Single cables and small bundles run along the sheet walls of a lathe's enclosure, control panel and electrical cabinet. This part gives a cable tie something to go round, so that the cable stays in place and off the wall.

- The walls are flat 2 mm steel sheet, powder coated after all fittings are on. Some of them keep out coolant, so they may not be pierced.
- One cable or bundle, 5.5 to 12.3 mm in diameter, runs along the part.
- The tie is up to 5 mm wide. It is threaded and drawn tight by hand after coating, with access from one side only.
- The cable should lie at least 10 mm off the wall.
- Oily air, up to 35 °C, and vibration.
- There are 18 in a machine, so 2,160 a year. No press tools.

The wall may not be pierced, so the bridge is spot-welded on before the wall is coated. It is DC01, 2 mm thick like the walls, which suits the spot welds. A laser-cut strip with four folds needs no press tool, even at 2,160 a year.

The strip is 10 mm wide and 68 mm long overall. Its top stands 16 mm off the wall, which keeps the cable clear of it. Under the top 14 mm stay open, so the tie's end can be pushed through from one side and caught on the other.

The cable lies lengthwise on the top, and the tie goes round both. The opening is 36 mm long, which leaves room for fingers beside the tie. The folded legs at its ends keep the tie from slipping off.

Each foot has 12 mm of flat length beyond its bend, enough to set a welding electrode down without touching the leg.

The model, in CadQuery:

```python
"""Tie bridge."""

import cadquery as cq

T = 2  # sheet; bends have an inside radius of one thickness
TIE_W = 10
TIE_H = 16
TIE_FOOT = 16
BRIDGE_L = 36


def hat(span, height, foot, width, t=T):
    """A strip along y that stands on two feet, its top so high over z = 0."""
    y, z = span / 2, height - t
    under = [(-y - foot, 0), (-y, 0), (-y, z), (y, z), (y, 0), (y + foot, 0)]
    over = [(y + foot, t), (y + t, t), (y + t, height), (-y - t, height), (-y - t, t), (-y - foot, t)]
    strip = cq.Workplane("YZ").polyline(under + over).close().extrude(width / 2, both=True)

    def is_bend(edge):
        return abs(edge.Center().y) < y + foot - t / 2

    def is_inside(edge):
        return t / 2 < edge.Center().z < height - t / 2

    strip = strip.edges("|X").filter(lambda e: is_bend(e) and is_inside(e)).fillet(t)
    return strip.edges("|X").filter(lambda e: is_bend(e) and not is_inside(e)).fillet(2 * t)


# the cable lies along it
result = hat(BRIDGE_L, TIE_H, TIE_FOOT, TIE_W)
```
